Design the mount that holds a wheel's gearmotor in a small inspection robot. Measure in mm: x from the axle, y outward from the robot's centreline, z up from the floor plate.

- The floor plate is flat for |x| up to 31.5, with 3.4 mm holes at x ±26, y 45.5 and 82.5, screwed from below.
- The gearbox, 37 in diameter, seats with its face at y 90 and its centre at z 23. Its shaft and 12 mm boss, 6 high, lie at z 16.
- Six M3 threads lie on a 31 mm circle about the gearbox's centre, two of them on the vertical.
- The wheel's middle is at y 121. On the move it carries 40 N and up to 1.1 N m.
- Motor and wheel go in from above with the mount. A shelf with its edge at x −23, z 23.5 is then fitted beside them.
- 300 a year, dry indoor use.

One square bend does the job: a foot on the floor plate and an upright against the gearbox. The piece is laser-cut from 2 mm DC01, folded, tumbled and zinc plated.

The wheel's 40 N acts about 30 mm outside the upright and bends it by 1.2 N m. The weakest section runs through the boss hole and the lower screw holes, where about 30 mm of width is left. That gives 1,200/20 = 60 MPa, well under the steel's yield.

Only four of the six gearbox threads are used. The lowest would leave 0.7 mm of metal beside the 12.3 mm boss hole, and the highest lies close to the top edge.

The foot is 62 mm wide to take the four floor screws in clinch nuts, so nobody has to hold a nut under the motor. Above it the upright narrows to about 40 mm, which leaves 3 mm to the shelf beside it. The outline is symmetrical, so the same piece serves both sides.

CAD program (build123d, mm):

```python
"""Motor bracket. The right-hand one in place; the left one is the same piece, turned about.
Here z counts from the ground: the floor plate's top, which is the brief's z = 0, lies at z = 26.5."""

import math
from build123d import *

CUT = Mode.SUBTRACT
SIDES = (-1, 1)  # left, right
T_BASE = 1.5  # the floor plate
T_HEAVY = 2  # the bracket's sheet
M3_CLEAR = 3.4
CLINCH_HOLE = 4.2  # M3 self-clinching nuts and standoffs
BASE_POST = 10
HALF = 142.5  # half the robot's width
Z_BASE = 40
CHANNEL_DEEP = 15
Z_CHANNEL = Z_BASE - CHANNEL_DEEP
TYRE_D = 85
Z_AXLE = TYRE_D / 2
MOTOR_Y = 90
GEARBOX_D = 37
SHAFT_OFF = 7
BOSS_D = 12
MOTOR_HOLES = [(15.5 * math.cos(math.radians(a)), 15.5 * math.sin(math.radians(a)) - SHAFT_OFF) for a in range(30, 360, 60)]  # M3 on a 31 circle
MOTOR_SCREWS = [(x, y) for x, y in MOTOR_HOLES if abs(x) > BOSS_D / 2]
BRACKET_WIDE, BRACKET_BACK, BRACKET_SCREWS = 62, 39, [(i * 26, y) for i in SIDES for y in (45.5, 82.5)]
Z_SHELF = Z_BASE + BASE_POST
TURNS = [Rot(0, 0, 180), Rot(0, 0, 0)]  # the right drive's pieces, turned to the left and as they are
DRIVES = [t * Pos(0, MOTOR_Y, Z_AXLE) * Rot(-90, 0, 0) for t in TURNS]


def bent_section(path, t):
    """The section of a bent sheet whose middle line follows the path."""
    with BuildSketch() as section:
        with BuildLine():
            FilletPolyline(*path, radius=1.5 * t)
        trace(line_width=t)
    return section.sketch


foot, mid = Z_CHANNEL + T_BASE + T_HEAVY / 2, MOTOR_Y + T_HEAVY / 2
middle, crown = Z_AXLE + SHAFT_OFF, GEARBOX_D / 2 + 2
edge = [(BRACKET_WIDE / 2, 0), (BRACKET_WIDE / 2, Z_BASE - 4), (crown, Z_SHELF - 4), (crown - 4, middle + crown - 3)]  # narrow enough to slide past the shelf
with BuildPart() as bracket:
    extrude(Plane.YZ * bent_section([(BRACKET_BACK, foot), (mid, foot), (mid, middle + crown)], T_HEAVY), amount=BRACKET_WIDE / 2, both=True)
    with BuildSketch(Plane.XZ) as outline:
        Polygon(*edge, *[(-x, z) for x, z in edge[::-1]], align=None)
        fillet([v for v in outline.vertices() if v.Y > Z_BASE], 6)
    extrude(amount=-HALF, mode=Mode.INTERSECT)
    with Locations(*[(x, y, foot) for x, y in BRACKET_SCREWS]):
        Cylinder(CLINCH_HOLE / 2, 2 * T_HEAVY, mode=CUT)
    with BuildSketch(DRIVES[1]):
        Circle(BOSS_D / 2 + 0.15)
        with Locations(*MOTOR_SCREWS):
            Circle(M3_CLEAR / 2)
    extrude(amount=T_HEAVY, mode=CUT)

result = bracket.part
```
